Connect a robot's roll drive to its wrist. The drive's output face is x = 0, and x runs along the roll axis.

- Drive: output 124 mm across, eight M8 screws coming forward on a 98 mm circle, one 8 mm dowel at radius 49, at the bottom and midway between two screws. A 50 mm hollow shaft ends at x = 14, turning at up to 1,140 rpm; the drive's grease must not get past it.
- Wrist: face at x = 570, 148 mm across, eight M8 threads on a 124 mm circle. A centring flange, 86 mm, stands out 4 mm. A slot at radius 62, on top and midway between two threads, takes an 8 mm dowel.
- A 33 mm shaft turns along the whole axis.
- A hose clip with an M5 screw sits on top at x = 367.
- A gauge with two 6 mm pins finds the roll axis's zero. One pin enters the drive's housing on top at x = -50, the other the forearm on top at x = 10.

Beyond the wrist face hang 50 kg at 800 mm and 35 kg at 200 mm. Peak torque about x is 1,000 N m. Splashes occur. We build 300 a year.

Weight this far out loads every joint behind it, so the forearm is a hollow aluminium casting. It is A356, sand-cast lying around one core, heat-treated to T6 and machined at both ends and on the clip's pad.

The tube narrows from about 57 mm outer radius near the drive to 44 mm before the wrist, with walls of about 11 mm. At the narrow end the hanging masses give about 500 N m, and 500,000 / 45,700 mm³ = 11 MPa. The peak torque adds 11 MPa of shear.

The root reaches 4 mm over the drive's output to centre on it. Behind that, a 72 mm recess holds a lip seal on the hollow shaft. The dowel there enters a slot, so only the pilot centres. Anaerobic sealant, which isn't drawn, closes the faces at both ends against grease and splashes.

The wrist's screws go in from behind a 29 mm flange. The tube is cut back to 54 mm radius there, because the heads reach in to 55.5 mm.

The part in CadQuery (millimetres):

```python
"""Forearm. x runs along the roll axis and z points up; the drive's output face, the brief's x = 0, lies at x = 375 here."""

import cadquery as cq

STOCK = 3  # machining stock on castings
LEAD = 0.5  # lead-in chamfers
EDGE_BREAK = 0.4  # on the open cut edges of castings and of plates too large for the tumbler
SLIP = 0.04  # play of a pilot, taken off the shaft


def outline(points):
    """A sketch through corners (u, v) or (u, v, radius)."""
    shape = cq.Sketch().polygon([p[:2] for p in [*points, points[0]]])
    for u, v, *r in points:
        if r:
            shape = shape.reset().vertices(cq.selectors.NearestToPointSelector((u, v, 0))).fillet(r[0])
    return shape.reset()


def revolved(points):
    """The profile (radius, x) turned about the roll axis."""
    return cq.Workplane("ZX").placeSketch(outline(points)).revolve(360, (0, 0), (0, 1))


J4_SEAL = (50, 72, 8)
J4_CARRIER = 124
J4_FACE = 375
WRIST_JOINT = 945  # between forearm and wrist housing
SLEEVE_FLANGE = (86, 8)
FOREARM_ROOT = J4_FACE - 4
WRIST_FLANGE_R, WRIST_SCREW_X = 74, WRIST_JOINT - 29
PAD_X, PAD_Z = (505, 770), 60
PAD_LENGTH, PAD_MIDDLE = PAD_X[1] - PAD_X[0], sum(PAD_X) / 2
LINE_CLIP = (105, 0)
FLANGE_BACK = (54, 10)  # cut back to this radius over this width, for the screws' heads

forearm = revolved([
    (0, FOREARM_ROOT), (69 - EDGE_BREAK, FOREARM_ROOT), (69, FOREARM_ROOT + EDGE_BREAK),
    (69, 392, 30), (57, 470, 300), (55, 690, 900), (44, 894, 16),
    (53, WRIST_SCREW_X - 6), (WRIST_FLANGE_R, WRIST_SCREW_X - STOCK),
    (WRIST_FLANGE_R, WRIST_JOINT - EDGE_BREAK), (WRIST_FLANGE_R - EDGE_BREAK, WRIST_JOINT), (0, WRIST_JOINT),
])

# The pad is cast with stock, blended into the arm and then faced
pad = (
    cq.Workplane("XY", origin=(PAD_MIDDLE, 0, 30))
    .placeSketch(cq.Sketch().rect(PAD_LENGTH, 42).vertices().fillet(12).reset())
    .extrude(PAD_Z + STOCK - 30, taper=4)
)
forearm = (
    forearm.union(pad)
    .edges(cq.selectors.BoxSelector((PAD_X[0] - 5, -25, 40), (PAD_X[1] + 5, 25, PAD_Z), boundingbox=True))
    .fillet(4)
)
forearm = forearm.cut(
    cq.Workplane("XY", origin=(PAD_MIDDLE, 0, PAD_Z)).rect(PAD_LENGTH + 20, 60).extrude(STOCK + 3)
)

# Carrier pilot, seal seat, cored room and sleeve pilot
carrier_r, seal_r, sleeve_r = J4_CARRIER / 2, J4_SEAL[1] / 2, SLEEVE_FLANGE[0] / 2
sleeve_x = WRIST_JOINT - SLEEVE_FLANGE[1] / 2
room = revolved([
    (0, FOREARM_ROOT), (carrier_r + LEAD, FOREARM_ROOT), (carrier_r, FOREARM_ROOT + LEAD), (carrier_r, J4_FACE),
    (seal_r + LEAD, J4_FACE), (seal_r, J4_FACE + LEAD), (seal_r, J4_FACE + J4_SEAL[2]), (34, J4_FACE + J4_SEAL[2]),
    (34, 404), (50, 424, 20), (46, 470), (44, 690), (33, 895), (33, sleeve_x),
    (sleeve_r, sleeve_x), (sleeve_r, WRIST_JOINT - LEAD), (sleeve_r + LEAD, WRIST_JOINT), (0, WRIST_JOINT),
])
forearm = forearm.cut(room)

flange_back = (
    cq.Workplane("YZ", origin=(WRIST_SCREW_X - FLANGE_BACK[1], 0, 0))
    .circle(WRIST_FLANGE_R + 5)
    .circle(FLANGE_BACK[0])
    .extrude(FLANGE_BACK[1])
)
forearm = forearm.cut(flange_back)

# Carrier screws, M8
carrier_screws = (
    cq.Workplane("YZ", origin=(J4_FACE, 0, 0)).polarArray(98 / 2, 22.5, 360, 8).circle(8 / 2).extrude(17)
)
forearm = forearm.cut(carrier_screws)

# The pilot centres and the dowel only clocks: its slot points at the axis and leaves it 1 mm each way
dowel_slot = (
    cq.Workplane("YZ", origin=(J4_FACE, 0, -49)).slot2D(8 + SLIP + 2, 8 + SLIP, 90).extrude(8 + 2)
)
forearm = (
    forearm.cut(dowel_slot)
    .edges(cq.selectors.BoxSelector((J4_FACE - 0.1, -5, -55), (J4_FACE + 0.1, 5, -43), boundingbox=True))
    .chamfer(LEAD)
)

# Wrist dowel, reamed 8
wrist_dowel = (
    cq.Workplane("ZX")
    .polyline([(62, WRIST_JOINT - 8 - 0.3 * 8), (66, WRIST_JOINT - 8), (66, WRIST_JOINT), (62, WRIST_JOINT)])
    .close()
    .revolve(360, (62, 0), (62, 1))
)
forearm = forearm.cut(wrist_dowel)

# Wrist screws, clear for M8
wrist_screws = (
    cq.Workplane("YZ", origin=(WRIST_SCREW_X, 0, 0))
    .polarArray(124 / 2, 22.5, 360, 8)
    .circle(9 / 2)
    .extrude(WRIST_JOINT - WRIST_SCREW_X)
)
forearm = forearm.cut(wrist_screws)

# Line clip, M5
line_clip = cq.Workplane("XY", origin=(PAD_MIDDLE, 0, PAD_Z)).center(*LINE_CLIP).circle(5 / 2).extrude(-9)
forearm = forearm.cut(line_clip)

# One on each side of a joint: a gauge with two pins enters both only at the axis's zero
zero_hole = (
    cq.Workplane("XZ")
    .polyline([(385, 59 - 0.3 * 6), (388, 59), (388, 70), (385, 70)])
    .close()
    .revolve(360, (385, 0), (385, 1))
)
forearm = forearm.cut(zero_hole)

result = forearm
```
